Work-side cover for the diamond die of an EDM wire guide. All distances are from the die's front face.

- Die: 0.8 mm mouth on the axis, flat steel ring round the stone out to 3.32 mm. The steel must be hidden from sparks.
- Plastic housing: 3.3 mm bore up to a shoulder at 0.5 mm, then a 2.5 mm hole to the housing's end at 1.2 mm. Access is from the die's side only.
- Water and a jammed wire press the die forward with up to 58 N, which must reach the shoulder.
- The 0.25 mm wire leaves at up to 15° to the axis. Its edge is then 0.28 mm off axis at 0.2 mm, and 0.55 mm at 1.2 mm.
- Wire may also be threaded in from this side, its tip 0.75 mm off axis.
- Deionised water; 8,000 a year.

This part faces the sparks, touches wire and carries load in compression. Zirconia suits all three. It is pressed, fired, ground outside and polished in the cone.

A flange 3.28 mm across and 0.5 mm thick covers the steel ring and rests on the shoulder. With its 0.1 mm chamfer it still bears on 2.5 mm², so 58 N puts 23 MPa on the plastic. A 2.4 mm spigot fills the hole and ends flush with the housing.

The throat is 0.7 mm: wide enough for the tilted wire, with 0.07 mm to spare, yet 0.1 mm under the die's mouth, so a tip coming in meets no step. Toward the die it flares to 0.9 mm for wire going out. The cone opens to 2 mm, which catches a tip 0.75 mm off axis and stays clear of the wire at 15°. That leaves a rim only 0.2 mm wide at the end, the part's most fragile edge.

CAD program (build123d, mm):

```python
"""Nose cap."""

from build123d import *

SEAT_D = 3.3  # the housing's bore
COLLAR_PLAY = 0.02  # of the flange in that bore, on the diameter
COLLAR_LAND, COLLAR_RELIEF, COLLAR_CHAMFER = 0.2, 0.1, 0.1
CAP_LENGTH, CAP_THROAT, CAP_MOUTH = 1.2, 0.7, 2  # clears the wire in a taper cut of 15 degrees
CAP_FLANGE, CAP_SPIGOT_D = 0.5, 2.4


def collar_bore(length, throat, mouth):
    """Cone, throat and a relief that is wider than the diamond's mouth: a wire from either end meets no ledge."""
    return [(mouth / 2, length), (throat / 2, COLLAR_LAND), (throat / 2, COLLAR_RELIEF), (throat / 2 + COLLAR_RELIEF, 0)]


COLLAR_R = (SEAT_D - COLLAR_PLAY) / 2
CAP_BORE = collar_bore(CAP_LENGTH, CAP_THROAT, CAP_MOUTH)
CAP_OUTSIDE = [(COLLAR_R, 0), (COLLAR_R, CAP_FLANGE - COLLAR_CHAMFER), (COLLAR_R - COLLAR_CHAMFER, CAP_FLANGE),
               (CAP_SPIGOT_D / 2, CAP_FLANGE), (CAP_SPIGOT_D / 2, CAP_LENGTH)]
bore = CAP_BORE
outside = CAP_OUTSIDE

with BuildPart() as collar:
    with BuildSketch(Plane.XZ):
        section = Polygon(*bore, *outside, align=None)
        fillet(section.vertices().group_by(Axis.X)[0], COLLAR_RELIEF)
    revolve(axis=Axis.Z)

result = collar.part
```
